Vacuum for a wafer robot's gripper has to pass from the fixed column into the turning shoulder shaft, down the middle of a hollow gear. This part is the tube between them and turns with the shaft.

Distances run downward from the shaft's lower end face.

- Shaft: 8 mm bore, 12 mm deep, with a smaller air passage above it.
- Gear: a 19 mm hollow shaft, from 9 to 53 mm down, spinning at up to 2,530 rpm. No contact.
- Fixed vacuum joint: its mouth is 65.2 mm down, with a 6 mm bore 6.9 mm deep. A 4 × 1 mm O-ring seals there. The joint is centred on the tube before its screws are tightened.
- The tube turns 90° back and forth at 190°/s, at 61 to 81 kPa below atmosphere.
- The air passage must be at least 2 mm wide throughout.
- 300 robots a year, one each.

An O-ring turns with the lower end all day, so I turn the stem from stainless 303, which neither rusts nor needs a coat on its sealing end. The body is 10 mm thick and leaves 4.5 mm of air to the spinning shaft.

At the top, 8.01 mm presses into the 8 mm bore for 11.5 mm. The wall there is 1.4 mm thick, and 303 yields at about 240 MPa. A grip of 0.04 mm would put about 920 MPa on it; 0.01 mm puts about 230 MPa. That leaves nothing to spare, so each top is turned to its own shaft's measured bore, at least 0.005 mm and never more than 0.01 mm larger.

The step to 10 mm sets the depth against the shaft's end face. A top as long as the bore is deep might touch bottom first, so this one ends 0.5 mm short of it.

The lower end narrows to 5.9 mm for the 6 mm joint. Its groove is 4.3 mm across, so a 1 mm ring has 0.85 mm of room and is squeezed by 0.15 mm. The ring sits 2.2 mm inside the mouth, and the stem ends 2.7 mm short of the bottom.

A 2.2 mm hole right through would be 37 diameters deep. I drill 5.2 mm for 59 mm from the top, and 2.2 mm only through the last 22 mm. That leaves 1 mm of wall under the groove.

CAD program (CadQuery, mm):

```python
"""Vacuum stem. z = 0 is the inner end of the shaft's 8 mm bore, and +Z points down; the stem begins at z = 0.5, and the shaft's lower end face is at z = 12."""

import math
import cadquery as cq


def nipple(z):
    """The end of a hollow pivot, from z on: 4.7 long, with a groove for an O-ring 4 x 1 that turns in a 6 mm bore."""
    r, groove, c = 5.9 / 2, 4.3 / 2, 0.3
    return [
        (r, z), (r, z + 2), (groove, z + 2), (groove, z + 3.4), (r, z + 3.4),
        (r, z + 4.7 - c), (r - c, z + 4.7),
    ]


# the top is turned 0.005 to 0.01 over the shaft's measured bore, here 8.00
top = 8.01 / 2
p = (
    cq.Workplane("XZ")
    .polyline([
        (0, 0.5), (top - 0.5, 0.5), (top, 1), (top, 12),
        (4.7, 12), (5, 12.3), (5, 76.4), (4.7, 76.7),
        *nipple(76.7), (0, 81.4),
    ])
    .close()
    .revolve(360, (0, 0), (0, 1))
)

# 5.2 mm drill, 59 deep, with a 140 degree point
d, depth = 5.2, 59
drill = (
    cq.Workplane("XZ")
    .polyline([
        (0, 0.5), (d / 2, 0.5), (d / 2, 0.5 + depth),
        (0, 0.5 + depth + d / 2 / math.tan(math.radians(70))),
    ])
    .close()
    .revolve(360, (0, 0), (0, 1))
)
bore = cq.Workplane("XY", origin=(0, 0, 50)).circle(2.2 / 2).extrude(81.4 - 50)

result = p.cut(drill).cut(bore)
```
